This part carries the hinge of a drone's battery cover on the aircraft's upper deck. Datum: deck surface under the hinge pin, x outward, z up.

- The hinge pin is a 5 mm bolt across the aircraft at x = 0, z = 58.5.
- The hinge is 74 wide, with a 1 mm friction washer on each side.
- At 95° open, the hinge rests on a second 5 mm bolt at x = -25, z = 75.
- The hinge dips through an opening in the deck, from x = -76 to -4 and 80 wide. The 3 mm aluminium deck is solid outward of that.
- The body's skin lies above: 85 over the deck at x = -25, 74 at x = 8.
- The plastic cover weighs about 0.6 kg and is swung by hand.
- Rain may reach it when the cover is open.
- 60 needed a year.

Two bolts need support on both sides of a 76 mm gap, and the deck is open right under the stop bolt. So the bracket is a U with its 38 mm long foot wholly outward of the opening, and its two cheeks lean back over the hole to reach the stop.

It is laser cut from 3 mm 5052 sheet and folded twice on a 3 mm inside radius; that alloy takes the bend without cracking. Inside width is 76 mm, the hinge plus both washers, so tightening the pin sets the friction.

Both bolts pass 5.3 mm holes. The pin's centre keeps at least 9 mm to any edge. The cheeks end at 83 mm, under the skin, with 5 mm rounded corners. Four 3.4 mm holes in the foot take M3 screws into the deck, two near each cheek, where the load comes down.

The part in CadQuery (millimetres):

```python
"""Hinge bracket."""

import math
import cadquery as cq

CLEAR = {3: 3.4, 4: 4.5, 5: 5.5, 6: 6.6, 8: 9}  # clearance holes, ISO 273


def sin(angle):
    return math.sin(math.radians(angle))


def cos(angle):
    return math.cos(math.radians(angle))


def tan(angle):
    return math.tan(math.radians(angle))


def polar(r, angle, *z):
    return (r * cos(angle), r * sin(angle), *z)


def grid(x, y, about=(0, 0)):
    return [(about[0] + i * x, about[1] + j * y) for i in (-1, 1) for j in (-1, 1)]


DIHEDRAL, JOINT_R, JOINT_Z = 4.5, 692, 778


def tube_z(r):
    return JOINT_Z + (r - JOINT_R) * tan(DIHEDRAL)


HINGE_Z = 872
HINGE_W = 74
HINGE_T = 12
NECK_ANGLES = (140, 258)
COVER_OPEN = 95
STOP_R = 30
STOP_AT = polar(STOP_R, NECK_ANGLES[1] - COVER_OPEN - math.degrees(math.asin((HINGE_T + 5) / 2 / STOP_R)))
BRACKET_T, BRACKET_L, BRACKET_ROUND, HINGE_BORE, BRACKET_SCREWS = 3, 38, 5, 5.3, grid(12, 29, (19, 0))
BULKHEAD_RS = (275, 385)
DECK_T = 3
DECK_GAP = 122
LOW_DECK = tube_z(sum(BULKHEAD_RS) / 2) - DECK_GAP / 2  # its top face
TOP_DECK = LOW_DECK + DECK_GAP + DECK_T

BRACKET_W, BRACKET_H = HINGE_W + 2, HINGE_Z - TOP_DECK
BRACKET_PINS = [(0, BRACKET_H), (STOP_AT[0], BRACKET_H + STOP_AT[1])]
BRACKET_CHEEK = [(BRACKET_L, 16), (8, BRACKET_H + 6), *((BRACKET_PINS[1][0] + x, BRACKET_PINS[1][1] + z) for x, z in ((0, 9), (-12, -2))), (0, 16)]


def make_hinge_bracket():
    t = BRACKET_T
    top = 2 * BRACKET_H
    inside = (
        cq.Workplane("XY")
        .box(2 * BRACKET_L, BRACKET_W, top, centered=(True, True, False))
        .edges("|X and <Z")
        .fillet(t)
        .translate((0, 0, t))
    )
    channel = (
        cq.Workplane("XY")
        .box(2 * BRACKET_L, BRACKET_W + 2 * t, top, centered=(True, True, False))
        .edges("|X and <Z")
        .fillet(2 * t)
        .cut(inside)
    )
    cheek = (
        cq.Workplane("XZ")
        .polyline([(0, 0), (BRACKET_L, 0), *BRACKET_CHEEK])
        .close()
        .extrude(BRACKET_W, both=True)
        .edges("|Y and (<X or >Z)")
        .fillet(BRACKET_ROUND)
    )
    pins = cq.Workplane("XZ").pushPoints(BRACKET_PINS).circle(HINGE_BORE / 2).extrude(BRACKET_W, both=True)
    screws = cq.Workplane("XY").pushPoints(BRACKET_SCREWS).circle(CLEAR[3] / 2).extrude(t)
    return channel.intersect(cheek).cut(pins).cut(screws)


result = make_hinge_bracket()
```
